Bolted on top of a chemical valve's body, this cover holds the drive's fixed nut and carries a hand-turned lock ring, in acid fumes; 5,000 are needed a year. Heights run up from the body's 58.3 mm square top face: four M4 screws on a 41 mm square, with 9 mm washers, pull it down over 6 mm steel nut barrels that end at 4.35 mm, and must finish tight on that steel; a retainer's 33.9 mm barrel enters to 9.6 mm with an O-ring at 7.5 mm, and leaks arrive round it at 2 mm and must reach an M5 port. The retainer's 47.6 mm flange lies level with the body's top face and must be held down, for it clamps the valve's diaphragm; its tower, up to 24.6 mm across, rises to 30.2 mm, and has flats 19 mm apart from 16.6 to 20.6 mm that must not turn. Caps with 12.4 mm plugs, 2.5 mm long, press in over the screws. The nut, 18.1 mm in diameter with a 24 mm flange 19 mm across its flats, occupies 30.5 to 42.5 mm and thrusts up with 540 N from its flange's top at 34.5 mm, while the M36 × 1.5 ring travels between 23 and 35 mm, and a washer with two opposite tabs, 4.6 mm wide and reaching in to 16.2 mm radius, slides between 30.5 and 37 mm without turning.

Fumes and an outside thread point to PVDF, moulded, with two slides forming the thread and one the leak port. The retainer's 34 mm seat and the nut's 18 mm seat are bored in one chucking, so that they line up.

The screw seats stand 4.5 mm above the face. The nut barrels, whose heads sit 20.65 mm down in the softer body, end 0.15 mm lower, so the screws squeeze flange and body together by that much and then tighten on steel, which does not creep.

A shoulder at 34.5 mm takes the thrust. Four ribs, 19.2 mm apart, key the flats of nut and retainer. Two keyways 5 mm wide, open at the top, guide the washer's tabs. A ring channel 37.5 mm across collects what leaks in round the retainer, and a 2.5 mm bore leads it to the M5 port in the flange's side. The 8 mm flange is cored from below to a 3 mm roof. A flat ring 3.4 mm wide, left between the channel and the cores, holds the retainer's flange down.

CAD program (CadQuery, mm):

```python
"""Bonnet."""

from math import radians, tan
import cadquery as cq

DRAFT, GRIP_DRAFT = 0.75, 1
SLOPE = tan(radians(DRAFT))
WALL, RIB, CORE_PIN = 3, 2, 2.2
SIDE, BODY_H, SKIRT = 59.4, 41, 2
TOP_SIDE = SIDE - 2 * BODY_H * SLOPE
SCREW_PITCH = 41
FLANGE_H, FLANGE_CLIP = 8, 2.5
NECK_D, NECK_H = 41.5, 23
RING_THREAD = 36
BONNET_H = 38
KEYWAY_W, KEYWAY_R, KEYWAY_L = 5, 16, 8.5  # for the lock washer's tabs
SCREW_FLOOR, NUT_HOLE, CEILING_H, KEY_Y, KEY_H = 4.5, 6.6, 34.5, 6, 17.5
BARREL_D, BARREL_SEAT_H, CHANNEL_D, CHANNEL_H = 34, 10, 37.5, 5.3  # the retainer's seat, and a ring channel under it
LEAK_THREAD = 5
LEAK_L = 6
LEAK_D = 2.5
PLUG_D = 12.2
PLUG_L = 2.5
PLUG_GRIP = 0.2
TOWER_D = 24
TOWER_AF = 19
RUN = 0.1
PLAY = 0.2
SLEEVE_D, SLEEVE_H, SLEEVE_FLANGE = 18, 12, 4  # the sleeve is the drive's fixed nut


def make_mouth(plug_length):
    """The lead-in of a well, from z = 0 down; it lets a plug grip only near its tip."""
    depth = plug_length - 1
    return cq.Solid.makeCone(PLUG_D / 2, (PLUG_D + PLUG_GRIP + RUN) / 2, depth, cq.Vector(0, 0, -depth))


flange = cq.Sketch().rect(TOP_SIDE, TOP_SIDE).vertices().chamfer(FLANGE_CLIP)

# neck, ring thread and sleeve boss; the neck's cone starts inside the flange
top = CEILING_H - SLEEVE_FLANGE + SLEEVE_H
boss = SLEEVE_D / 2 + WALL
neck = (
    cq.Workplane("XZ")
    .polyline([
        (0, FLANGE_H / 2),
        (NECK_D / 2 + FLANGE_H / 2 * SLOPE, FLANGE_H / 2),
        (NECK_D / 2 - (NECK_H - FLANGE_H) * SLOPE, NECK_H),
        (RING_THREAD / 2, NECK_H),
        (RING_THREAD / 2, BONNET_H - 1),
        (RING_THREAD / 2 - 1, BONNET_H),
        (boss, BONNET_H),
        (boss - (top - BONNET_H) * SLOPE, top),
        (0, top),
    ])
    .close()
    .revolve(360, (0, 0, 0), (0, 1, 0))
)

bonnet = (
    cq.Workplane("XY")
    .placeSketch(flange)
    .extrude(FLANGE_H, taper=DRAFT)
    .union(neck)
    .edges("%CIRCLE")
    .edges("<Z")
    .fillet(1.5)
)

# the flange is cored from below
pockets = (
    cq.Sketch()
    .rect(TOP_SIDE - 2 * SKIRT, TOP_SIDE - 2 * SKIRT)
    .push([cq.Location(cq.Vector(0, 0, 0), cq.Vector(0, 0, 1), 45)])  # keeps the circle's seam out of the pockets
    .circle(CHANNEL_D / 2 + WALL + 0.5, mode="s")
    .reset()
    .rarray(SCREW_PITCH, SCREW_PITCH, 2, 2)
    .rect(PLUG_D + WALL, PLUG_D + WALL, mode="s")
    .reset()
    .push([(0, TOP_SIDE / 2)])
    .rect(FLANGE_H, TOP_SIDE, mode="s")
    .reset()
    .vertices()
    .fillet(1.5)
    .reset()
    .rarray(TOP_SIDE - 2 * WALL + 0.4, TOP_SIDE - 2 * WALL + 0.4, 2, 2)
    .circle(CORE_PIN / 2)
    .reset()
)
bonnet = bonnet.cut(cq.Workplane("XY").placeSketch(pockets).extrude(FLANGE_H - WALL, taper=GRIP_DRAFT))

# ring channel, the retainer's seat and the hollow neck
low, high, seat = BARREL_D / 2, RING_THREAD / 2 - WALL - 0.5, SLEEVE_D / 2
hollow = (
    cq.Workplane("XZ")
    .polyline([
        (0, 0), (CHANNEL_D / 2 + 0.1, 0), (CHANNEL_D / 2, CHANNEL_H), (low + 0.6, CHANNEL_H), (low, CHANNEL_H + 1.3), (low, BARREL_SEAT_H),
        (low - 0.3, BARREL_SEAT_H), (low - 0.45, NECK_H - 4), (high, NECK_H - 1.5), (high - 0.2, CEILING_H), (seat + 0.4, CEILING_H),
        (seat, CEILING_H + 0.7), (0, CEILING_H + 0.7),
    ])
    .close()
    .revolve(360, (0, 0, 0), (0, 1, 0))
)
# four ribs key the flats of sleeve and retainer
ribs = (
    cq.Workplane("XY", origin=(0, 0, CEILING_H))
    .rarray(TOWER_AF + PLAY + low, 2 * KEY_Y, 2, 2)
    .rect(low, RIB)
    .extrude(-KEY_H, taper=DRAFT)
)
# their lead-in
lead_in = cq.Solid.makeCone(TOWER_D / 2 + 1, TOWER_AF / 2, RIB, cq.Vector(0, 0, CEILING_H - KEY_H))
bonnet = bonnet.cut(hollow.cut(ribs).union(cq.Workplane(obj=lead_in)))

bonnet = bonnet.cut(cq.Workplane("XY").circle(SLEEVE_D / 2).extrude(top + 1))

keyways = (
    cq.Workplane("XY", origin=(0, 0, BONNET_H))
    .pushPoints([(KEYWAY_R + WALL / 2, 0), (-KEYWAY_R - WALL / 2, 0)])
    .rect(WALL, KEYWAY_W)
    .extrude(-KEYWAY_L)
)
bonnet = bonnet.cut(keyways)

# the four body screws
mouth = make_mouth(PLUG_L)
bonnet = (
    bonnet.copyWorkplane(cq.Workplane("XY", origin=(0, 0, FLANGE_H)))
    .rarray(SCREW_PITCH, SCREW_PITCH, 2, 2)
    .cboreHole(NUT_HOLE, PLUG_D, FLANGE_H - SCREW_FLOOR)
)
for x in (-1, 1):
    for y in (-1, 1):
        place = cq.Location(cq.Vector(x * SCREW_PITCH / 2, y * SCREW_PITCH / 2, FLANGE_H))
        bonnet = bonnet.cut(cq.Workplane(obj=mouth.moved(place)))

# leak port
port = cq.Workplane("XZ", origin=(0, TOP_SIDE / 2, FLANGE_H / 2))
bonnet = bonnet.cut(port.circle(LEAK_D / 2).extrude((TOP_SIDE - BARREL_D) / 2, taper=DRAFT))
bonnet = bonnet.cut(port.circle(LEAK_THREAD / 2).extrude(LEAK_L))

result = bonnet
```
